A wearable hip drive needs an outer cap, 200 a year. It covers the motor's electronics, keeps out dust and dripping water, and sheds heat: together with the structure behind it, 8 W in a 30 °C room with no touchable metal above 51 °C. People brush against it in doorways.

The datum is the outer face of the drive's end plate; plus is outward.
- Housing collar: male thread M106 × 1 from −14.6 to −8.1.
- End plate rim: 104.4 mm diameter from −5 to 0; the last 1.2 mm is a 20° cone.
- Circuit board: from +2 to +3.6, with ears reaching a radius of 50.5 mm. Its connectors rise to +8.8. Leave 11 mm free above the board within 30 mm of the axis.
- The arm's cover, 115 mm across, ends at −15.6.

Stay within +25. The cap must come off for service without disturbing the board.

Heat settles the material: 6061 aluminium, in metal contact with the drive through its M106 thread and an inner ledge that seats on the end plate. The shape is round throughout, so it is turned: first the dome, then the inside in soft jaws. It is anodised last.

The ledge's bore is 101.6 mm, which clears the board's ears by 0.3 mm, so the cap screws on over the finished electronics. Behind the ledge the inside widens to 105.8 mm to save weight, then steps in under the rounded edge to keep the wall.

A groove of 106.7 mm in the cap's bore holds an O-ring with a 1.5 mm cord. Against the 104.4 mm rim it is squeezed to 1.15 mm, or 23%. The end plate's cone leads it on.

Outside, the cap tapers from 110 to 108 mm and ends in a shallow dome at +17.4, with a 4 mm edge radius that does not catch on clothes or door frames. The dome and the wall behind the groove are about 1.2 mm thick.

CAD program (CadQuery, mm):

```python
"""Drive cap. z runs outward along its axis; the datum, the end plate's outer face, is at z = 32.6 (PLATE_TOP)."""

import cadquery as cq

ROTOR_BEARING_W = 5
OUTER_BEARING_Z = 26
WAVE_Z = OUTER_BEARING_Z + ROTOR_BEARING_W
HUB_TOP = WAVE_Z + 0.6
COLLAR_D = 106
COLLAR_PITCH = 1
PLATE_TOP = HUB_TOP + 1
O_RING_Z = 30.2
O_GROOVE_D = 106.7
O_GROOVE_W = 2
CAP_D, CAP_FACE_D, CAP_Z, CAP_RIM, CAP_CROWN, CAP_EDGE = 110, 108, 17.3, 46.5, 50, 4
CAP_WALL, CAP_BORE, CAP_LEDGE_D, CAP_LEDGE_T, CAP_RECESS_D, CAP_RECESS_TOP, CAP_FLAT_D = 1.2, 104.5, 101.6, 1.2, 105.8, 43, 25
CAP_CORNER_D, CAP_CORNER_TOP = 104.4, 44.8  # the recess steps in under the rounded edge
CAP_RELIEF, CAP_LEAD_IN = (25, 27), 0.6  # run-out of the thread, and the cone that takes the end plate

DOME_R = ((CAP_FACE_D / 2) ** 2 + (CAP_CROWN - CAP_RIM) ** 2) / (2 * (CAP_CROWN - CAP_RIM))


def rod(d, z0, z1):
    return cq.Workplane("XY", origin=(0, 0, z0)).circle(d / 2).extrude(z1 - z0)


def dome_point(d, wall=0):
    return (d / 2, CAP_CROWN - DOME_R + ((DOME_R - wall) ** 2 - d ** 2 / 4) ** 0.5)


def cap_outside():
    return (
        cq.Workplane("XZ")
        .moveTo(0, CAP_Z)
        .lineTo(CAP_D / 2, CAP_Z)
        .lineTo(CAP_FACE_D / 2, CAP_RIM)
        .threePointArc(dome_point(CAP_FACE_D / 2), (0, CAP_CROWN))
        .close()
        .revolve(360, (0, 0, 0), (0, 1, 0))
        .edges(cq.selectors.RadiusNthSelector(0))
        .fillet(CAP_EDGE)
    )


CAP_MOUTH_R, CAP_RELIEF_R = COLLAR_D / 2 - 0.54 * COLLAR_PITCH, COLLAR_D / 2 + 0.15
O_GROOVE = (O_RING_Z - O_GROOVE_W / 2, O_RING_Z + O_GROOVE_W / 2)
CAP_SEAL = [(CAP_MOUTH_R, CAP_RELIEF[1]), (CAP_BORE / 2, CAP_RELIEF[1] + CAP_LEAD_IN), (CAP_BORE / 2, PLATE_TOP), (CAP_LEDGE_D / 2, PLATE_TOP)]
CAP_CEILING = [dome_point(d, CAP_WALL) for d in (CAP_LEDGE_D, CAP_FLAT_D)]

# thread, seal bore, ledge and ceiling
inside = (
    cq.Workplane("XZ")
    .polyline([(0, CAP_Z), (CAP_RELIEF_R, CAP_Z), (COLLAR_D / 2, CAP_Z + 0.15), (COLLAR_D / 2, CAP_RELIEF[1]), *CAP_SEAL, CAP_CEILING[0]])
    .threePointArc(dome_point((CAP_LEDGE_D + CAP_FLAT_D) / 2, CAP_WALL), CAP_CEILING[1])
    .lineTo(0, CAP_CEILING[1][1])
    .close()
    .revolve(360, (0, 0, 0), (0, 1, 0))
)

cap = (
    cap_outside()
    .cut(inside)
    .cut(rod(2 * CAP_RELIEF_R, *CAP_RELIEF))
    .cut(rod(O_GROOVE_D, *O_GROOVE))
    .cut(rod(CAP_RECESS_D, PLATE_TOP + CAP_LEDGE_T, CAP_RECESS_TOP))
    .cut(rod(CAP_CORNER_D, CAP_RECESS_TOP, CAP_CORNER_TOP))
)

result = cap
```
